Four of these join a cover to its frame, as hinge and as latch. Work from the hinge axis.

On the axis lie two fixed pins, end to end with a 9 mm gap. Each is 7 mm round with two flats 6 mm apart, facing up and down when the cover is shut. Coned collars, 8 mm in diameter, leave 23.85 mm between them for the clip.

The cover is a 1.5 mm sheet with 0.07 mm of coat a side. Its back is 8.4 mm in front of the axis and its edge 6 mm above. A window in it, 12.4 wide × 4 high, is centred 10 mm below the axis.

Two clips together should let go at 10 to 40 N, straight forward. The other two then turn on their pins through 215°, and should hold the cover at 180°. Pins may lie 2.3 mm high or low when the cover is pressed on. Nothing may stand more than 8.4 mm above the axis. Indoors, opened often; 80,000 a year.

Snapping and turning both need a material that springs back and slides well, so this is acetal.

Two jaws, 1.6 mm thick, seat on the pins' flats. Their mouth is 5.1 mm, so each gives 0.45 mm on release. Turning on the round spreads them 0.5 mm, which strains the root by about 1.5 × 1.6 × 0.5 / 5.9² = 3.4%. At 180 degrees they close on the flats again. Release force and life need a test.

A rib between the jaws stops the pins. The mouth flares at 40 degrees and takes in a pin 2.8 mm off. The jaws taper from 23 to 15 mm wide to find the gap between the collars.

A 2 mm pad in front and a 1.5 mm leg behind straddle the cover, with 0.08 mm of play on each coated face. The pad's barb locks in the window and the pad hides it. The leg ends above the barb, so the cover can tilt past it.

The mould opens along the axis, so neither jaws nor barb are undercut.

The model, in CadQuery:

```python
"""Hinge clip."""

from math import cos, radians, sin, sqrt, tan

import cadquery as cq

UNIT = 44.45
HEIGHT = 3 * UNIT - 0.8
COVER_H = 128.5
COVER_T = 1.5
WINDOW, WINDOW_DROP = (12.4, 4), 16  # catches the clip's barb
PIN_DROP = 8
COVER_OFF = 8.4
PIN_D = 7
PIN_FLATS = 6
PIN_Z = HEIGHT / 2 - PIN_DROP
COVER_EDGE = COVER_H / 2 - PIN_Z
CLIP_TOP = COVER_EDGE + 1.5
CLIP_W, PAD_H, PAD_T, CLIP_DRAFT = 23, 21, 2, 0.5
PAD_R, PAD_EDGE, BRIDGE_R = 2, 0.7, 1.5
SLOT_PLAY, LEG_T, LEG_H, LEG_LEAD = 0.15, 1.5, 15, 1  # the play takes the cover's coat
BARB_W, BARB_L, BARB_H, BARB_SINK, BARB_PLAY = 11.2, 4, 0.9, 0.2, 0.45
JAW_T, JAW_SLIT, JAW_TIP = 1.6, 1.75, (15, 0.8)  # the jaws narrow toward their tips, to find the gap between two collars
MOUTH, LIP_R, FLARE, FLARE_L = 5.1, 3.5, 40, 3.3  # the flare takes in a pin that lies 2.8 off
LEG_Y = -COVER_OFF + SLOT_PLAY + LEG_T

back, front = -COVER_OFF + SLOT_PLAY, -COVER_OFF - COVER_T - SLOT_PLAY
face, top, seat = front - PAD_T, CLIP_TOP, PIN_FLATS / 2
jaw, flat_end = seat + JAW_T, sqrt(PIN_D**2 - PIN_FLATS**2) / 2
flare = cq.Vector(cos(radians(FLARE)), sin(radians(FLARE)))
crest = cq.Vector(flat_end + sqrt(LIP_R**2 - (LIP_R + MOUTH / 2 - seat) ** 2), MOUTH / 2)
lip_end = crest + cq.Vector(flare.y, 1 - flare.x) * LIP_R
tip = lip_end + flare * FLARE_L
catch = COVER_EDGE - WINDOW_DROP + WINDOW[1] / 2 - BARB_PLAY

root_r = JAW_T / 2
slit_x, slit_z = LEG_Y + JAW_SLIT / 2, seat - JAW_SLIT / 2
rib = seat - JAW_SLIT
rib_end = -sqrt((PIN_D / 2) ** 2 - rib**2)

section = (
    cq.Workplane("YZ")
    # Pad, bridge and leg straddle the cover's edge.
    .moveTo(face, top - PAD_H)
    .lineTo(front, top - PAD_H)
    .lineTo(front, COVER_EDGE)
    .lineTo(back, COVER_EDGE)
    .lineTo(back, top - LEG_H + LEG_T)
    .lineTo(back + LEG_LEAD, top - LEG_H)
    .lineTo(LEG_Y, top - LEG_H)
    .lineTo(LEG_Y, -jaw - root_r)
    .tangentArcPoint((LEG_Y + root_r, -jaw), relative=False)
    # Two jaws, each with a flat seat, a round lip and a flare, and a stop rib between them
    .lineTo(lip_end.x - JAW_T / 2, -jaw)
    .lineTo(tip.x, -tip.y - JAW_TIP[1])
    .lineTo(tip.x, -tip.y)
    .lineTo(lip_end.x, -lip_end.y)
    .threePointArc((crest.x, -crest.y), (flat_end, -seat))
    .lineTo(slit_x, -seat)
    .threePointArc((LEG_Y, -slit_z), (slit_x, -rib))
    .lineTo(rib_end, -rib)
    .threePointArc((-PIN_D / 2, 0), (rib_end, rib))
    .lineTo(slit_x, rib)
    .threePointArc((LEG_Y, slit_z), (slit_x, seat))
    .lineTo(flat_end, seat)
    .threePointArc((crest.x, crest.y), (lip_end.x, lip_end.y))
    .lineTo(tip.x, tip.y)
    .lineTo(tip.x, tip.y + JAW_TIP[1])
    .lineTo(lip_end.x - JAW_T / 2, jaw)
    .lineTo(LEG_Y + root_r, jaw)
    .tangentArcPoint((LEG_Y, jaw + root_r), relative=False)
    .lineTo(LEG_Y, top)
    .lineTo(face + BRIDGE_R, top)
    .tangentArcPoint((face, top - BRIDGE_R), relative=False)
    .close()
    .val()
)

# The draft narrows the section from the middle to both ends.
end = section.offset2D(-CLIP_W / 2 * tan(radians(CLIP_DRAFT)), "intersection")[0]
right, left = [
    cq.Solid.makeLoft([section, end.translate(cq.Vector(x, 0, 0))])
    for x in (CLIP_W / 2, -CLIP_W / 2)
]
clip = cq.Workplane(obj=right).union(cq.Workplane(obj=left))

clip = clip.faces("<X or >X").edges("<Z").fillet(PAD_R)
clip = clip.faces("<X or >X").edges("<Y").fillet(PAD_EDGE)

# The jaws narrow from the axis to their tips.
narrowing = (
    cq.Workplane("XY")
    .polyline([(CLIP_W / 2, 0), (CLIP_W / 2, tip.x), (JAW_TIP[0] / 2, tip.x)])
    .close()
    .extrude(top, both=True)
)
clip = clip.cut(narrowing).cut(narrowing.mirror("YZ"))

# Barb that locks in the cover's window
barb = (
    cq.Workplane("YZ")
    .polyline([
        (front - BARB_SINK, catch),
        (front - BARB_SINK, catch - BARB_L),
        (front + BARB_H, catch - BARB_H),
        (front + BARB_H, catch),
    ])
    .close()
    .extrude(BARB_W / 2, both=True)
)

result = clip.union(barb)
```
